This cover closes the gear case that is also the right drive wheel's swing arm. It carries the arm's outer pivot and the lever for its spring.

Origin: the wheel's axis at the inside of the case's floor; x forward to the pivot, y up, z outward.
- Case rim at z 10.8, with radii of 22.9 about (0, 0) and 15.3 about (54.6, 0); 2.2 mm screws at (36.5, ±14.2) and (−24, 0).
- Steel pins, 3 mm, at (24.8, 0) and (41.6, 0), ending at z 12.9. Their gears reach z 10.2 and must be kept there.
- Pivot bore 8.3 mm at (54.6, 0), z 15.3 to 17.2; up to 18 N, turning 35°.
- Spring hook, 3.9 mm inside, at (68.3, 30), z 6.5, pulling rearward and 7.5° upward with 10 N.
- The lever moves in a slot from z 2.2 to 13.8. The slot's rear end stops it, and so the wheel's drop, at 35°; there it also presses the wheel's drop switch. Both need its rear edge 5.5 mm behind the line from pivot to hook.

Floors are damp and gritty. 200,000 a year.

The spring never lets go, so creep decides the material: glass-filled nylon, moulded in one piece with pivot, lever and peg.

The plate is 2 mm thick. Two bosses come down to z 10.45, which leaves the gears 0.25 mm. Blind seats in them take the pins, with 0.3 mm of end play.

The lever is 11 mm wide. The spring pulls on an arm of 31.6 mm about the pivot, so the bending stress is at most 10 × 31.6 / (2 × 11² / 6) = 8 MPa. The peg points inward, to where the hook lies. It thickens from 3.8 mm at its tip to 4.0 at its root, where 10 N at 4.3 mm gives 7 MPa.

The pivot is 8 mm across and stands on a hollow stub, which keeps the wall even. Its pressure is 18 / (8 × 1.9) = 1.2 MPa. Everything draws along z, so the mould has two plain halves.

CAD program (build123d, mm):

```python
"""Right arm cover."""

import math
from build123d import *

WALL = 2
DRAFT = 0.6
PLAY = 0.2  # between moulded pieces
LARGE, SMALL = 2.9, 2.2  # thread-forming screws
BOSS_R = {LARGE: 3.1, SMALL: 2.4}
CLEAR_R = {LARGE: 1.7, SMALL: 1.3}
FINE, MEDIUM, COARSE = 0.5, 0.6, 0.8  # modules
PINION, FIRST, SECOND = 12, 40, 44  # teeth
WHEEL_TEETH = 50
FIRST_SPAN, SECOND_SPAN = FINE * (PINION + FIRST) / 2, MEDIUM * (PINION + SECOND) / 2
ROOM = 10.8  # between a gear case's floor and its lid
FAR = (5.9, 10.2)
THRUST_FACE = FAR[1] + 0.25  # bosses on the lid hold the gears' faces, with their gates, off it
PIN_R = 1.5
PIN_BOSS_R = 2.7
PIN_SEAT = 2.4
ARM_X = 129.8
ARM_SLANT = 7.5
ARM_END_R = 22.9
ARM_PIVOT_R = 15.3
TRUNNION_R = 4
ARM_SCREWS = [(36.5, 14.2), (36.5, -14.2), (-24, 0)]
LEVER_L, LEVER_W, LEVER_LEAN = 33, 11, 17
HOOD_OUT = 147
SPRING_PEG_R = 1.9


def polar(r, angle, about=(0, 0)):
    return about[0] + r * math.cos(math.radians(angle)), about[1] + r * math.sin(math.radians(angle))


def bearing_to(a, b):
    return math.degrees(math.atan2(b[1] - a[1], b[0] - a[0]))


def meeting(a, ra, b, rb, side):
    """The point that lies ra from a and rb from b."""
    d = math.dist(a, b)
    return polar(ra, bearing_to(a, b) + side * math.degrees(math.acos((ra * ra + d * d - rb * rb) / (2 * ra * d))), a)


def face_of(edges):
    face = Face(Wire(edges))
    return face if face.normal_at().Z > 0 else -face


def disc(r, at=(0, 0)):
    return Face(Wire.make_circle(r, Plane(origin=(*at, 0))))


def discs(r, places):
    return [disc(r, at) for at in places]


def polygon(*corners):
    """A corner with a third number is rounded to that radius."""
    edges, ends = [], []
    for k, (x, y, *r) in enumerate(corners):
        here = Vector(x, y)
        back, on = ((Vector(*corners[i % len(corners)][:2]) - here).normalized() for i in (k - 1, k + 1))
        half = math.radians(back.get_angle(on)) / 2
        reach = r[0] / math.tan(half) if r and r[0] else 0
        ends.append((here + back * reach, here + on * reach))
        if reach:
            edges.append(Edge.make_three_point_arc(ends[-1][0], here + (back + on).normalized() * (r[0] / math.sin(half) - r[0]), ends[-1][1]))
    return face_of(edges + [Edge.make_line(ends[k - 1][1], ends[k][0]) for k in range(len(ends)) if (ends[k - 1][1] - ends[k][0]).length > 1e-6])


def hull(*circles, grow=0):
    """A band drawn tight round circles ((x, y), r); those that it doesn't touch are passed over."""
    circles = [(at, r + grow) for at, r in circles]
    outmost = [max(range(len(circles)), key=lambda i: sum(p * q for p, q in zip(circles[i][0], polar(1, a))) + circles[i][1]) for a in range(0, 360, 3)]
    ring = [circles[i] for k, i in enumerate(outmost) if i != outmost[k - 1]]
    leaves = [bearing_to(a, b) - math.degrees(math.acos((ra - rb) / math.dist(a, b))) for (a, ra), (b, rb) in zip(ring, ring[1:] + ring[:1])]
    edges = []
    for k, (at, r) in enumerate(ring):
        start, end, (to, to_r) = leaves[k - 1], leaves[k], ring[(k + 1) % len(ring)]
        edges.append(Edge.make_three_point_arc(polar(r, start, at), polar(r, start + (end - start) % 360 / 2, at), polar(r, end, at)))
        edges.append(Edge.make_line(polar(r, end, at), polar(to_r, end, to)))
    return face_of(edges)


def slot(a, b, r):
    return hull((a, r), (b, r))


FRONT = Plane.XZ  # sketch in x and z; heights run toward -y


def prisms(outlines, start, end, draft=DRAFT, on=Plane.XY):
    """Outlines as drawn at height start, narrowing by the draft toward end; with the usual draft, straight if 3 high or less."""
    out = []
    for face in (f for outline in (outlines if isinstance(outlines, list) else [outlines]) for f in outline.faces()):
        solid = Solid.extrude(Pos(0, 0, start) * face, (0, 0, end - start))
        if abs(draft) >= 1 or draft and abs(end - start) > 3:
            solid = solid.draft([f for f in solid.faces() if f.bounding_box().size.Z > 0.1], Plane((0, 0, start), z_dir=(0, 0, end - start)), draft)
        out.append(on.location * solid)
    return out


def lathed(profile, at=(0, 0), start=0, arc=360):
    """A profile of (radius, height) about an upright axis."""
    return Pos(*at) * Rot(0, 0, start) * Solid.revolve(FRONT.location * polygon(*profile), arc, Axis.Z)


def pad(outlines, start, end, draft=DRAFT, on=Plane.XY):
    add(prisms(outlines, start, end, draft, on))


def pocket(outlines, start, end, draft=DRAFT, on=Plane.XY):
    add(prisms(outlines, start, end, draft, on), mode=Mode.SUBTRACT)


def bore(outlines, start, end, on=Plane.XY):
    """A hole through a wall, or a seat: no draft."""
    pocket(outlines, start, end, 0, on)


def remove(solids):
    add(solids, mode=Mode.SUBTRACT)


def gear_train(output_teeth, reach=None, side=1):
    """Output, second cluster, first cluster and motor, in a gearbox's plan: in line, or folded to a shorter reach."""
    last = COARSE * (PINION + output_teeth) / 2
    if not reach:
        return [(0, 0), (last, 0), (last + SECOND_SPAN, 0), (last + SECOND_SPAN + FIRST_SPAN, 0)]
    second = polar(last, 18 * side)
    return [(0, 0), second, meeting(second, SECOND_SPAN, (reach, 0), FIRST_SPAN, -side), (reach, 0)]


WHEEL_TRAIN = gear_train(WHEEL_TEETH)


def pin_seats(train, r, floor, mouth):
    """Blind, with a lead-in."""
    lead_in = math.copysign(0.3, floor - mouth)
    remove([lathed([(0, floor), (r, floor), (r, mouth + lead_in), (r + 0.3, mouth), (0, mouth)], at) for at in train[1:3]])


def gear_lid(train, rooms, screws):
    pad(hull(*rooms) + discs(BOSS_R[SMALL] + 0.1, screws), ROOM, ROOM + WALL)
    pad(discs(PIN_BOSS_R + 0.2, train[1:3]), ROOM + WALL, ROOM + PIN_SEAT + 1)
    pad(discs(PIN_BOSS_R, train[1:3]), ROOM, THRUST_FACE)
    pin_seats(train, PIN_R + 0.02, ROOM + PIN_SEAT, THRUST_FACE)
    bore(discs(CLEAR_R[SMALL], screws), ROOM, ROOM + WALL)


ARM_ROOMS = [(WHEEL_TRAIN[0], ARM_END_R), (WHEEL_TRAIN[3], ARM_PIVOT_R)]
side = -1

pivot = WHEEL_TRAIN[3]
tip = polar(LEVER_L, -side * (90 - ARM_SLANT - LEVER_LEAN), pivot)
with BuildPart() as cover:
    gear_lid(WHEEL_TRAIN, ARM_ROOMS, ARM_SCREWS)
    pad(slot(pivot, tip, LEVER_W / 2), ROOM, ROOM + WALL)
    pad(disc(SPRING_PEG_R, tip), ROOM - 8, ROOM, -DRAFT)  # the spring's peg
    shoulder = HOOD_OUT - WALL - PLAY - ARM_X
    pad(disc(TRUNNION_R + 1.2, pivot), ROOM + WALL, shoulder)
    pad(disc(TRUNNION_R, pivot), shoulder, shoulder + 2.4)
    pocket(disc(TRUNNION_R - 1.6, pivot), ROOM, shoulder + 0.6)

result = cover.part
```
